Design the running surface for the main bearing of a sewer robot's camera lift. One goes on each end of the lift shaft. All positions are from the outer face of the lift arm, outward.
- Shaft end: 8.98 mm across, ending at 5.7 mm.
- Arm: 5 mm thick, with a shoulder of the shaft behind it. Its hole for the shaft is 14 mm across, with two flats 10 mm apart.
- Bearing: a fixed acetal bush, 16 mm bore, from 0.6 to 6.0 mm. A 16 mm bore shim lies between it and the arm.
- A screwed cap, 15 mm across, presses on the outer end. This force must reach the arm and clamp it, without touching the bush.
- Motion: slow swings through 45°.
- Radial load: 1,000 N when the lift's clutch slips.
- Sewage reaches the bearing.
- Forty are needed each year.

The part is both a bearing track and a spacer, so its length matters as much as its diameter. At 6.1 mm it stands 0.1 mm beyond the bush and 0.4 mm beyond the shaft's end. The cap therefore clamps journal and arm, and the bush stays free.

The outside is 15.94 mm, which gives 0.06 mm of play in the bush. The bore is 9 mm, a close slip fit on the shaft's end. At 1,000 N the pressure on the bush is 1,000 / (16 × 5.4) = 12 MPa, acceptable for acetal at rare, slow loads.

Sewage rules out plain steel, so the journal is 316 stainless. Bore and track are turned in one set-up so that they run true, and it is then faced to length. At the outer end, the small chamfer outside leads the journal into the bush. The one in the bore only breaks the edge, as the shaft enters from the inner end, led by its own chamfer. The inner end has no chamfer: it bears on the arm only round the shaft's hole, on a rim that narrows to (15.94 − 14) / 2 = 0.97 mm.

CAD program (CadQuery, mm):

```python
"""Lift journal. It runs in the fixed acetal bush. The screwed cap clamps it, and the arm behind it, against the shaft's shoulder."""

import cadquery as cq

lead_in = 0.4
arm_in = 12
arm_t = 5
arm_out = arm_in + arm_t
bracket_half = 19
cheek_t = 4
cheek_out = bracket_half + cheek_t
journal_d = 16
journal_bore = 9
journal_end = cheek_out + 0.1
shaft_play = 0.06

r, inside, length = (journal_d - shaft_play) / 2, journal_bore / 2, journal_end - arm_out
journal = (
    cq.Workplane("XY")
    .circle(r)
    .circle(inside)
    .extrude(length)
    .faces(">Z")
    .edges()
    .chamfer(lead_in)
)

result = journal
```
